Design the pressure housing of a 40 mm bore clamp cylinder; 3,000 a year. Distances run from the head face, along the axis.

- A 39.55 mm end plate enters from the rod end. Its shoulder rests at 2 mm, its inner face lies at 8.5 mm, and air pushes it outward.
- The piston assembly runs in the 40 mm bore up to 59 mm.
- The rod cover has a 39.92 mm spigot from 61.5 to 81.5 mm and a 41.92 mm flange to 90.5 mm. A 42 x 1.75 mm circlip follows.
- An M5 set screw at 86.5 mm locks the cover, from the port side.
- G 1/8 fittings, on one side, feed the bore at 10 and 60 mm.
- Customers use M5 screws through, or M6 screws into either end, on a 40 mm square.
- Round 4 mm switches slide along the outside.

Proof pressure is 1.5 MPa. Coolant and chips surround it. Stay within 65 x 60 mm.

Switches, mounting holes and ports want the same outline along the whole length, so I extrude it in 6063-T6, then bore, drill, tap and hard anodise it. Four 6 mm radius lobes surround the screw holes. Eight grooves take the switches, with 3 mm of wall to the bore. A rib rises to 31 mm from the axis, because the 5 mm wall at the flats can't hold a port thread.

The end plate rests on a 2 mm lip left at the head face. At proof pressure its 1,840 N shears the lip's root at 7.4 MPa. The plate's seat is 39.5 mm, under the bore, so the plate passes down freely and presses in only at the end.

A 42 mm seat takes the cover's flange. The 44.5 mm circlip groove ends at 92.25 mm, and the 95 mm length leaves a land beyond it. Cones at the bore's steps let seals ride in uncut.

CAD program (CadQuery, mm):

```python
"""Body."""

from math import radians, tan
import cadquery as cq

BORE = 40
CLAMP_STROKE = 10
SWING_STROKE = 15
STROKE = CLAMP_STROKE + SWING_STROKE
EDGE = 0.3
CHAMFER = 0.5
LEAD_IN = 1.2  # cone that a seal rides over
LEAD_ANGLE = 20
LEAD_RISE = LEAD_IN * tan(radians(LEAD_ANGLE))
BODY_LENGTH = 95
BODY_FLATS = 50
HOLE_PITCH = 40
LOBE_R = 6
RIB_TOP = 31
RIB_WIDTH = 16
RIB_ROOT = 17.5
PROFILE_R = 0.4
SWITCH_D = 4.5
SWITCH_MOUTH = 3.5
SWITCH_OUT = 22.4
SWITCH_SIDE = 11.8
MOUNT_HOLE = 5.2  # passes M5
MOUNT_THREAD = 6  # M6 at both ends
MOUNT_THREAD_DEPTH = 11
MOUNT_CBORE = 10
MOUNT_CBORE_DEPTH = 7
LIP_D = 37
RECESS = 1.5
LIP = 2  # turned from the solid; air and piston both push the head plate onto it
PLATE_SEAT_D = 39.5  # under the bore, so that the head plate passes down it freely
PLATE_LEAD_IN = (BORE - PLATE_SEAT_D) / 2 / tan(radians(LEAD_ANGLE))
SEAT_D = 42  # for the rod cover
PORT_THREAD = 9.728
PORT_THREAD_DEPTH = 7.5
PORT_CORE = 8.6
PORT_DEPTH = 9
ORIFICE = 3
PLATE_THICK = 7
PLATE_SEAT_END_AT = RECESS + PLATE_THICK - EDGE
HEAD_BUMPER_THICK = 4
HEAD_BUMPER_SUNK = 2.5
PISTON_AT = RECESS + PLATE_THICK - HEAD_BUMPER_SUNK + HEAD_BUMPER_THICK
PISTON_LENGTH = 16
HOLDER_AT = PISTON_AT + PISTON_LENGTH
HOLDER_LENGTH = 6
SHOULDER_AT = HOLDER_AT + HOLDER_LENGTH
ROD_BUMPER_THICK = 2
COVER_AT = SHOULDER_AT + ROD_BUMPER_THICK + STROKE
STOP_LENGTH = 2.5
FLANGE_AT = 81.5
STEP_AT = FLANGE_AT - 0.2  # the cover rests on this step while the circlip goes in
CIRCLIP_AT = 90.5
CIRCLIP_D = 44.5
CIRCLIP_THICK = 1.75
CIRCLIP_GROOVE = 1.85
CIRCLIP_GROOVE_AT = CIRCLIP_AT + CIRCLIP_THICK - CIRCLIP_GROOVE
HEAD_PORT_AT = PISTON_AT
ROD_PORT_AT = COVER_AT + STOP_LENGTH - ORIFICE / 2
SET_SCREW_AT = 86.5
SET_SCREW = 5


def extrusion():
    """The extrusion: four lobes, the port rib and eight switch grooves."""
    profile = (
        cq.Workplane("XY")
        .rect(BODY_FLATS, HOLE_PITCH)
        .extrude(BODY_LENGTH)
        .union(cq.Workplane("XY").rect(HOLE_PITCH, BODY_FLATS).extrude(BODY_LENGTH))
        .union(cq.Workplane("XY").rarray(HOLE_PITCH, HOLE_PITCH, 2, 2).circle(LOBE_R).extrude(BODY_LENGTH))
    )
    # The rib starts inside the flat and widens to its root
    rib = (
        cq.Workplane("XY")
        .polyline([
            (BODY_FLATS / 2, -RIB_ROOT / 2),
            (RIB_TOP, -RIB_WIDTH / 2),
            (RIB_TOP, RIB_WIDTH / 2),
            (BODY_FLATS / 2, RIB_ROOT / 2),
        ])
        .close()
        .extrude(BODY_LENGTH)
    )
    profile = profile.union(rib)
    grooves = (
        cq.Workplane("XY")
        .pushPoints([(SWITCH_OUT, SWITCH_SIDE), (SWITCH_OUT, -SWITCH_SIDE)])
        .circle(SWITCH_D / 2)
        .extrude(BODY_LENGTH)
        .union(
            cq.Workplane("XY")
            .pushPoints([(SWITCH_OUT + SWITCH_D / 2, SWITCH_SIDE), (SWITCH_OUT + SWITCH_D / 2, -SWITCH_SIDE)])
            .rect(SWITCH_D, SWITCH_MOUTH)
            .extrude(BODY_LENGTH)
        )
    )
    for angle in (0, 90, 180, 270):
        profile = profile.cut(grooves.rotate((0, 0, 0), (0, 0, 1), angle))
    return profile.edges("|Z").fillet(PROFILE_R)


# Lip, head plate seat, bore, rod cover seat and circlip groove
bore = (
    cq.Workplane("XZ")
    .polyline([
        (0, 0),
        (LIP_D / 2 + CHAMFER, 0),
        (LIP_D / 2, CHAMFER),
        (LIP_D / 2, LIP),
        (PLATE_SEAT_D / 2, LIP),
        (PLATE_SEAT_D / 2, PLATE_SEAT_END_AT),
        (BORE / 2, PLATE_SEAT_END_AT + PLATE_LEAD_IN),
        (BORE / 2, STEP_AT - LEAD_IN),
        (BORE / 2 + LEAD_RISE, STEP_AT),
        (SEAT_D / 2, STEP_AT),
        (SEAT_D / 2, CIRCLIP_GROOVE_AT),
        (CIRCLIP_D / 2, CIRCLIP_GROOVE_AT),
        (CIRCLIP_D / 2, CIRCLIP_GROOVE_AT + CIRCLIP_GROOVE),
        (SEAT_D / 2, CIRCLIP_GROOVE_AT + CIRCLIP_GROOVE),
        (SEAT_D / 2, BODY_LENGTH - CHAMFER),
        (SEAT_D / 2 + CHAMFER, BODY_LENGTH),
        (0, BODY_LENGTH),
    ])
    .close()
    .revolve(360, (0, 0, 0), (0, 1, 0))
)
body = extrusion().cut(bore)

# Mounting holes
for end in (cq.Workplane("XY", origin=(0, 0, BODY_LENGTH)), cq.Workplane("YX")):
    body = (
        body.copyWorkplane(end)
        .rarray(HOLE_PITCH, HOLE_PITCH, 2, 2)
        .cboreHole(MOUNT_HOLE, MOUNT_CBORE, MOUNT_CBORE_DEPTH, BODY_LENGTH / 2)
        .copyWorkplane(end)
        .rarray(HOLE_PITCH, HOLE_PITCH, 2, 2)
        .hole(MOUNT_THREAD, MOUNT_CBORE_DEPTH + MOUNT_THREAD_DEPTH)
    )

# Ports
rib_side = cq.Workplane("YZ", origin=(RIB_TOP, 0, 0))
ports = [(0, HEAD_PORT_AT), (0, ROD_PORT_AT)]
body = (
    body.copyWorkplane(rib_side)
    .pushPoints(ports)
    .cboreHole(ORIFICE, PORT_CORE, PORT_DEPTH, RIB_TOP / 2)
    .copyWorkplane(rib_side)
    .pushPoints(ports)
    .cskHole(PORT_THREAD, PORT_THREAD + 2 * EDGE, 90, PORT_THREAD_DEPTH)
)

# Set screw
body = (
    body.copyWorkplane(rib_side)
    .pushPoints([(0, SET_SCREW_AT)])
    .cskHole(SET_SCREW, SET_SCREW + 2 * EDGE, 90, RIB_TOP / 2)
)

result = body
```
